- 60 a year, for the closed base of an outdoor robot.
- Job: carry a fan that draws warm air down and blows it along the base's floor.
- Fan: 80 x 80 x 25 mm, 85 g, with four 4.5 mm through holes on a 71.5 mm square and a 76 mm air opening. Its axis is vertical, and it is screwed down from above.
- Support: one steel frame tube, 30 mm square, running crosswise. Its near face is 45 mm from the fan's axis.
- The fan's underside may lie up to 5 mm above the tube's top. The base's floor lies 30 mm or more below that top; keep the space between free for the air.
- Load: the fan's weight with jolts of 20 g, 17 N.

Only one side has anything to hold on to, so the fan hangs out from the tube on a flat tongue. It is 3 mm S235, laser-cut and welded on the tube, 98 mm long and 86 wide. It laps the tube by 10 mm, which gives the weld a seat.

The air opening is cut to the fan's own 76 mm, so the plate doesn't throttle it. Nothing reaches below the plate except the screw tips, and the air can spread over the floor.

The four holes are tapped M4 in the plate. A fitter then needs no nut underneath, where no hand gets in once the floor is on.

Beside the air opening only 10 mm of width are left. There half the jolt, 8.5 N at 36 mm, and the jolt on the plate's own outer half, 33 g or 6.5 N at 30 mm, give (306 + 195) / (10 x 3² / 6) = 33 MPa, so stiffness for handling and thread length set the thickness, not strength.

The part in build123d (millimetres):

```python
"""Fan plate. On the crosswise frame tube: the fan draws the warm air down and blows it along the base's floor.
The origin lies on the fan's axis, level with the tube's top; x runs toward the tube, z up."""

from build123d import *

SIDES = (1, -1)
FRAME_X = 465
TRAY_T = 3
FAN_AT = (405, -115)
FAN_W = 80
FAN_BORE = 76
FAN_PITCH = 71.5


def grid(dx, dy, x=0, y=0):
    return list(dict.fromkeys((x + i * dx / 2, y + j * dy / 2) for i in SIDES for j in SIDES))


def block(x0, x1, y0, y1, z0, z1, r=0, mode=Mode.ADD, on=Plane.XY):
    """Feature: a block between limits, its upright edges rounded by r."""
    with BuildSketch(on.offset(min(z0, z1))) as outline:
        with Locations(((x0 + x1) / 2, (y0 + y1) / 2)):
            RectangleRounded(abs(x1 - x0), abs(y1 - y0), r) if r else Rectangle(abs(x1 - x0), abs(y1 - y0))
    extrude(outline.sketch, amount=abs(z1 - z0), mode=mode)


def bosses(d, z0, z1, at=((0, 0),), on=Plane.XY, mode=Mode.ADD):
    """Feature: round bosses from z0 to z1 at points of a plane."""
    with BuildSketch(on.offset(min(z0, z1))) as outline:
        with Locations(*at):
            Circle(d / 2)
    extrude(outline.sketch, amount=abs(z1 - z0), mode=mode)


def holes(d, z0, z1, at=((0, 0),), on=Plane.XY):
    """Feature: holes from z0 to z1 at points of a plane."""
    bosses(d, z0, z1, at, on, Mode.SUBTRACT)


def plate(x0, x1, y, t, r, *patterns):
    """A flat plate with patterns of holes, each (diameter, points)."""
    with BuildPart() as part:
        block(x0, x1, -y, y, 0, t, r)
        for d, at in patterns:
            holes(d, 0, t, at)
    return part.part


FAN_HOLES = grid(FAN_PITCH, FAN_PITCH)

half = FAN_W / 2 + 3

result = plate(-half, FRAME_X - 5 - FAN_AT[0], half, TRAY_T, 4, (FAN_BORE, [(0, 0)]), (4, FAN_HOLES))
```
